Please design the front control panel of a countertop food grill. It closes the base between two side walls 456 mm apart and carries the controls.

Measure from the middle of its lower front edge. The face leans back 15°. Each wall has two 4.1 mm rivet holes, 24 and 68 mm up the face and 10 mm behind it. The deck's underside is 83.7 mm above the lower edge, and the deck starts 25 mm back. The bottom cover is held by three M4 screws, 11 mm back, at the middle and 180 mm to each side, in U nuts for 0.7 to 1.2 mm sheet.

It takes two thermostats (6 mm spindle, two M4 screws 28 mm apart) with 56 mm knobs, two rocker switches (cut-out 28 x 11 mm) and two 10 mm pilot lamps. Each dial needs a permanent scale over 270°, starting 100° clockwise from the top. The face meets fat, wet cloths and the operator's eyes. We build 3,000 a year.

The panel has to close the front, locate the controls and stay presentable under fat and daily wiping. I use 0.8 mm stainless 430, laser cut, bent and polished. This thickness also suits the U nuts.

Four flanges do the joining. The top one reaches 14 mm under the deck, so spills run over the joint and not into it. It stops 2.5 mm short of each wall, and a bead of silicone must close that gap, or fat runs into the base. The lower one, 20 mm deep, takes the three nuts. The end flanges are 18 mm deep and carry the rivet holes. They stop short of the face's top and bottom, so the bends do not run into each other.

The dials are 105 mm apart, which leaves 49 mm between knobs for fingers. Each pilot lamp sits to the left of its dial, and the two switches stand upright to the left of both dials.

The scale has ten marks, one every 30°, starting 29 mm from the axis, just outside the knob. The laser engraves them while it cuts the blank, so there is no print to wear off.

CAD program (FreeCAD, mm):

```python
"""Control panel.

The origin is on the counter under the grill's middle, with x to the right, y to the rear and z up.
The middle of the panel's lower front edge, the brief's datum, lies at (0, -195, 20.5).
"""

from math import cos, radians, sin
import FreeCAD as App
import Part
from FreeCAD import Vector

DEPTH = 390
FOOT_H = 20
DECK_Z = 105
SIDE = 228  # from the middle to a wall's inner face
SHEET_T = 0.8
THIN_T = 0.5
LIP = 18
CLEAR = 4.5
RIVET_HOLE = 4.1
PANEL_BACK = -156
BOTTOM_SCREWS = [(x, y) for x in (-180, 0, 180) for y in (-184, 184)]
LEAN, PANEL_LOW, PANEL_TOP = 15, FOOT_H + THIN_T, DECK_Z - SHEET_T
PANEL = App.Placement(Vector(0, -DEPTH / 2, PANEL_LOW), Vector(1, 0, 0), 90 - LEAN)
PANEL_H = (PANEL_TOP - PANEL_LOW) / cos(radians(LEAN))
PANEL_RIVETS = [PANEL.multVec(Vector(0, s, -10)) for s in (24, 68)]
DIALS = [(-10, 42), (95, 42)]
PILOTS = [(x - 44.5, s - 3) for x, s in DIALS]
SWITCHES = [(-117.5, 41), (-92, 41)]  # light, heat
SWITCH_CUT = (28, 11)
PILOT_D = 10
STAT_SPAN = 28
KNOB_D = 56
DIAL_OFF = 100
DIAL_TURN = 270
TICKS = [(DIAL_OFF + a, 6 if a % 60 == 30 or a == 0 else 3) for a in range(0, DIAL_TURN + 1, 30)]  # angle, length
TICK_R = KNOB_D / 2 + 1
END = App.Placement(Vector(0, 0, 0), Vector(1, 1, 1), 120)  # local x along y, local y along z


def bent(plane, points, t, start, end):
    """Sheet of thickness t on the left of a line that turns left, with an inside radius of t, from start to end across the plane."""
    near = [Vector(x, y, start) for x, y in points]
    lefts = [Vector(0, 0, 1).cross(b - a).normalize() for a, b in zip(near, near[1:])]
    far = [p + (m + n) * (t / (1 + m.dot(n))) for p, m, n in zip(near, lefts[:1] + lefts, lefts + lefts[-1:])]
    outline = Part.makePolygon(near + far[::-1] + near[:1])
    sheet = Part.Face(outline).extrude(Vector(0, 0, end - start))
    for corners, radius in ((far[1:-1], t), (near[1:-1], 2 * t)):
        middles = [corner + Vector(0, 0, (end - start) / 2) for corner in corners]
        edges = [min(sheet.Edges, key=lambda e: e.CenterOfMass.distanceToPoint(middle)) for middle in middles]
        sheet = sheet.makeFillet(radius, edges)
    sheet.Placement = plane
    return sheet


def either_side(at, span):
    return [(at[0] - span / 2, at[1]), (at[0] + span / 2, at[1])]


front, x = -DEPTH / 2, SIDE - 2.5
section = [(PANEL_BACK, PANEL_TOP), (front + PANEL_H * sin(radians(LEAN)), PANEL_TOP), (front, PANEL_LOW), (front + LIP + 2, PANEL_LOW)]
across = App.Placement(PANEL.Base, Vector(1, 0, 0), -LEAN)
panel = bent(END, section, SHEET_T, -x, x).fuse(
    bent(across, [(-SIDE, LIP), (-SIDE, 0), (SIDE, 0), (SIDE, LIP)], SHEET_T, 5, PANEL_H - 2.5)
).removeSplitter()

rivets = [
    Part.makeCylinder(RIVET_HOLE / 2, 2 * SIDE, Vector(-SIDE, at.y, at.z), Vector(1, 0, 0))
    for at in PANEL_RIVETS
]
screws = [
    Part.makeCylinder(CLEAR / 2, SHEET_T, Vector(x, y, PANEL_LOW))
    for x, y in BOTTOM_SCREWS if y < 0
]
panel = panel.cut(rivets + screws)

height, width = SWITCH_CUT
switches = [
    Part.makeBox(width, height, SHEET_T, Vector(x - width / 2, s - height / 2, -SHEET_T))
    for x, s in SWITCHES
]
shafts = [
    Part.makeCylinder(PILOT_D / 2 + 0.1, SHEET_T, Vector(x, s, -SHEET_T))
    for x, s in PILOTS + DIALS
]
dial_screws = [
    Part.makeCylinder(CLEAR / 2, SHEET_T, Vector(x, s, -SHEET_T))
    for dial in DIALS for x, s in either_side(dial, STAT_SPAN)
]

ticks = []
for angle, length in TICKS:
    for dial in DIALS:
        tick = Part.makeBox(0.3, length, 0.3, Vector(-0.15, TICK_R, -0.3))
        tick.Placement = App.Placement(Vector(dial[0], dial[1], 0), Vector(0, 0, 1), -angle)
        ticks.append(tick)

cutouts = Part.makeCompound(switches + shafts + dial_screws + ticks)
cutouts.Placement = PANEL
panel = panel.cut(cutouts)

result = panel
Part.show(result)
```
